Two magnetic rings behind a robot joint's brake tell the motor's and the output's angle. This part holds their sensors and the rear bearing of the output's wire tube. Heights are from the brake's rear face.

- Brake: 72 mm diameter; three M3 screws on a 65 mm circle, 120° apart, go through this part and the brake.
- Motor ring: 52 mm, at 0.5 to 4 mm. Output ring: 40 mm, at 4.5 to 8 mm. Both turn.
- Bearing 20 × 27 × 4 mm, at 8.5 to 12.5 mm, bonded.
- Sensor board: seated at 11 mm, on two M3 screws on the 65 mm circle, 30° either side of the sensors, which stand midway between two of the brake's screws. The sensors, 4 × 2 mm, hang down at radii of 19 and 21.5 mm and read across 0.5 ± 0.2 mm.
- A plastic bush with a 27 mm collar rests at 14 mm; the drive board's underside is at 16 mm.

Make 1,800 a year.

The reading gap depends on few faces if the carrier stands on the brake, from which the rings are also set. It is turned from 6061-T6 in the shape of a cup, which also covers the rings.

A skirt 2 mm deep fits over the 72 mm brake and centres the cup. Inside, a 53 mm hollow leaves 0.5 mm round the larger ring. The roof is 2.5 mm thick and its top, at 11 mm, is the sensor board's seat; its height is held within 0.05 mm. A slot 10 × 5.5 mm lets both sensors through.

The bearing is longer than the roof is thick, so a 30.5 mm boss rises round it. The seat has 0.02 mm of play for retaining compound, and a lip above it stops the bearing. A 27.6 mm recess on top of the boss takes the bush's collar. The boss ends at 15 mm, 1 mm under the drive board.

The three through screws have counterbored heads; the sensor board's two threads lie between them.

The model, in CadQuery:

```python
"""Large encoder carrier. The brake's rear face, from which the brief gives heights, is at Z = 47; the sensors are toward +Y."""

import math
import cadquery as cq

LEAD = 0.4  # lead-in chamfer
RETAIN = 0.02  # play for retaining compound
CLEAR = {2: 2.4, 3: 3.4, 4: 4.5, 8: 9}
HEAD = {2.5: 4.5, 3: 5.5, 4: 7}
BRAKE_ANGLES = [30, 150, 270]
READ_HEAD_ANGLES = [60, 120]
TAIL_COLLAR = 2  # room for it under the drive board
BRAKE_PILOT = 2  # wall and height of the skirt that centres the carrier on the brake
ENCODER_RING = 3.5
ENCODER_GAP = 0.5
CARRIER_TOP, CARRIER_COUNTERBORE = 2.5, 2


class Module:
    """Sizes of a joint module. Z runs along the barrel to the cap, X along the branch; the origin is where they cross."""

    def __init__(self, rear_shoulder, rear_plate, brake_d, brake_length, brake_circle, output_ring, motor_ring, tail_bearing, standoff):
        self.brake_d = brake_d
        self.brake_circle = brake_circle
        self.output_ring = output_ring
        self.motor_ring = motor_ring
        self.tail_bearing = tail_bearing
        self.plate_top = rear_shoulder + rear_plate
        self.brake_top = self.plate_top + brake_length
        self.motor_ring_z = self.brake_top + ENCODER_GAP
        self.output_ring_z = self.motor_ring_z + ENCODER_RING + ENCODER_GAP
        self.tail_bearing_z = self.output_ring_z + ENCODER_RING + ENCODER_GAP
        self.tube_end = self.tail_bearing_z + self.tail_bearing[2]
        self.carrier_top = self.tail_bearing_z + CARRIER_TOP
        self.carrier_boss = self.tail_bearing[1] + 3.5
        self.board_z = self.plate_top + standoff


LARGE = Module(
    # motor, shaft, brake and encoders
    rear_shoulder=23, rear_plate=5,
    brake_d=72, brake_length=19, brake_circle=65, output_ring=40, motor_ring=52, tail_bearing=(20, 27, 4),
    # drive board and wires
    standoff=35,
)


def polar(r, angle):
    return r * math.cos(math.radians(angle)), r * math.sin(math.radians(angle))


def circle_of(d, angles):
    """Places on a pitch circle."""
    return [polar(d / 2, a) for a in angles]


def steps(*rows):
    """Outline (r, z) through rows of (diameter, z) or (diameter, z, chamfer)."""
    corners = [cq.Vector(row[0] / 2, row[1]) for row in rows]
    points = []
    for k, (row, corner) in enumerate(zip(rows, corners)):
        neighbours = corners[k - 1], corners[(k + 1) % len(rows)]
        points += [corner + (n - corner).normalized() * row[2] for n in neighbours] if len(row) > 2 else [corner]
    return [(p.x, p.y) for p in points]


def carrier_outline(m):
    """Centred on the brake, it covers the encoder rings and carries the read head and the wire tube's tail bearing"""
    room, d, skirt = m.motor_ring + 2 * ENCODER_GAP, m.brake_d + 2 * BRAKE_PILOT, m.brake_top - BRAKE_PILOT
    seat, lip, recess = m.tail_bearing[1] + RETAIN, m.tail_bearing[1] - 2, m.tail_bearing[1] + 0.6
    floor, top = m.board_z - TAIL_COLLAR, m.board_z - 1
    return steps((m.brake_d, skirt, LEAD), (d, skirt, 0.3), (d, m.carrier_top, LEAD), (m.carrier_boss, m.carrier_top), (m.carrier_boss, top, 0.3), (recess, top),
                 (recess, floor), (lip, floor), (lip, m.tube_end), (seat, m.tube_end), (seat, m.tail_bearing_z, 0.3), (room, m.tail_bearing_z),
                 (room, m.brake_top), (m.brake_d, m.brake_top))


def sensor_window(m):
    """Centre, length and width of the slot through which the two sensors read."""
    return (0, m.output_ring / 2 + 0.4), 10, 5.5


m = LARGE

centre, length, width = sensor_window(m)
carrier = (
    cq.Workplane("XZ")
    .polyline(carrier_outline(m))
    .close()
    .revolve(360, (0, 0, 0), (0, 1, 0))
    .copyWorkplane(cq.Workplane("XY", origin=(0, 0, m.carrier_top)))
    .pushPoints(circle_of(m.brake_circle, BRAKE_ANGLES))
    .cboreHole(CLEAR[3], HEAD[3] + 0.5, CARRIER_COUNTERBORE)
    .pushPoints(circle_of(m.brake_circle, READ_HEAD_ANGLES))
    .hole(3)
    .pushPoints([centre])
    .slot2D(length, width)
    .cutBlind(-CARRIER_TOP)
)

result = carrier
```
